- Holds the motor of a small camera lift to its upright rail, and gives the column's cover a screw point.
- Datum: the lead screw's axis and the motor's face.
- Motor: NEMA 17, hanging below; 42 mm square, 22 mm pilot, four M3 threads 5 mm deep on a 31 mm square.
- Rail: flat bar, 40 x 8 mm, its face 22 mm from the axis. Two M4 x 16 screws come through it, ±11 mm across, 6 mm above the motor's face.
- Cover: the inside of its rear wall is 62.7 mm from the axis at the screw, measured across the rail. The wall is upright, but seen from above it runs outward by 3.5° toward the rail. One M4 screw, 16 mm toward the rail and 6 mm up.
- The cover's outer wall is 26 mm from the axis, opposite the rail.
- Thrust 42 N up or down; torque 0.09 N m.
- 60 a year, indoors.

The screw must stand parallel to the rail, or the lift binds. The face that the motor bolts to sets the screw's angle; the pilot only sets its place. So I want the pilot's bore and the face on the rail machined in one piece, in one clamping, with the motor's side of the plate flat on the fixture, which makes the face on the rail square to it. A bent bracket would add its bend error. Sideways, only the two rail screws hold the angle: in 4.5 mm holes, 22 mm apart, they let the mount turn by 0.5 / 22, or 1.3°, which is 2.3 mm in every 100 mm of screw. So before they are tightened, the mount is set with a square between the top of its arm and the rail's edge. The mount is milled from 12 mm 6061 plate; 42 N is no load for it.

Twelve millimetres comes from the edge threads: an M4 at mid-height keeps 4 mm of metal above and below. It also suits M3 x 16 screws, which then reach 4 mm into the motor.

The body is 42 mm across, like the motor, and leaves 5 mm to the cover's outer wall. The bore is 22.2 mm for the 22 mm pilot. A 12 mm wide arm runs across the rail and past its edge to the cover, its tip cut at the same 3.5° so that the wall lies flat on it.

The rail's threads pass the motor's screw holes with only 0.8 mm between, so they are drilled and tapped in a jig.

CAD program (CadQuery, mm):

```python
"""Motor mount."""

from math import radians, tan
import cadquery as cq

PITCH = {3: 0.5, 4: 0.7, 5: 0.8, 6: 1.0, 8: 1.25, 10: 1.5}
CLEAR = {3: 3.4, 4: 4.5, 5: 5.5, 6: 6.6, 10: 10.5}
LEAD_IN = 0.5
WALL = 3
COLUMN_X = -240
COLUMN_Y = (-43, 63)
COLUMN_DRAFT = 3.5
MAST_X = -211
RAIL_X = -181
RAIL = (8, 40)
MOUNT_T = 12
BLOCK_ARM = 12
BLOCK_SCREW = 11
NEMA, NEMA_HOLES, NEMA_PILOT = (42, 22), 31, 22  # NEMA 17

RAIL_FACE = RAIL_X - RAIL[0]


def tapped(d, depth, places):
    """Blind threads with three pitches of tapping hole under them."""
    thread = places.circle(d / 2).extrude(-depth)
    tapping = places.circle(round(d - PITCH[d], 1) / 2).extrude(-(depth + 3 * PITCH[d]))
    return thread.union(tapping)


BLOCK_THREAD = 9.2

MOUNT_HALF, MOUNT_BORE = NEMA[0] / 2, NEMA_PILOT + 0.2

# The arm reaches the column's drafted rear wall
face = RAIL_FACE - MAST_X
tip_x = face - BLOCK_ARM / 2
tip_y = COLUMN_Y[1] + (tip_x + MAST_X - COLUMN_X) * tan(radians(COLUMN_DRAFT)) - WALL
lean = BLOCK_ARM / 2 * tan(radians(COLUMN_DRAFT))

# Plan about the lead screw's axis, with the bore and its lead-ins
part = (
    cq.Workplane("XY")
    .polyline([
        (-MOUNT_HALF, -MOUNT_HALF),
        (face, -MOUNT_HALF),
        (face, tip_y + lean),
        (face - BLOCK_ARM, tip_y - lean),
        (face - BLOCK_ARM, MOUNT_HALF),
        (-MOUNT_HALF, MOUNT_HALF),
    ])
    .close()
    .moveTo(0, 0)
    .circle(MOUNT_BORE / 2)
    .extrude(MOUNT_T)
    .edges("%CIRCLE")
    .chamfer(LEAD_IN)
)
part = part.edges("|Z").edges("<X").fillet(4)
part = (
    part.edges("|Z")
    .edges(cq.selectors.NearestToPointSelector((face - BLOCK_ARM, MOUNT_HALF, MOUNT_T / 2)))
    .fillet(9)
)

# Threads in the rail face and in the end of the arm
rail_screws = cq.Workplane("YZ", origin=(face, 0, MOUNT_T / 2)).pushPoints(
    [(-BLOCK_SCREW, 0), (BLOCK_SCREW, 0)]
)
column_screw = cq.Workplane("ZX", origin=(tip_x, tip_y, MOUNT_T / 2))
part = (
    part.cut(tapped(4, BLOCK_THREAD, rail_screws))
    .cut(tapped(4, BLOCK_THREAD, column_screw))
    .cut(column_screw.circle(4 / 2).extrude(1))
)

# Motor screws
result = (
    part.faces(">Z")
    .workplane(origin=(0, 0, 0))
    .rarray(NEMA_HOLES, NEMA_HOLES, 2, 2)
    .hole(CLEAR[3])
)
```
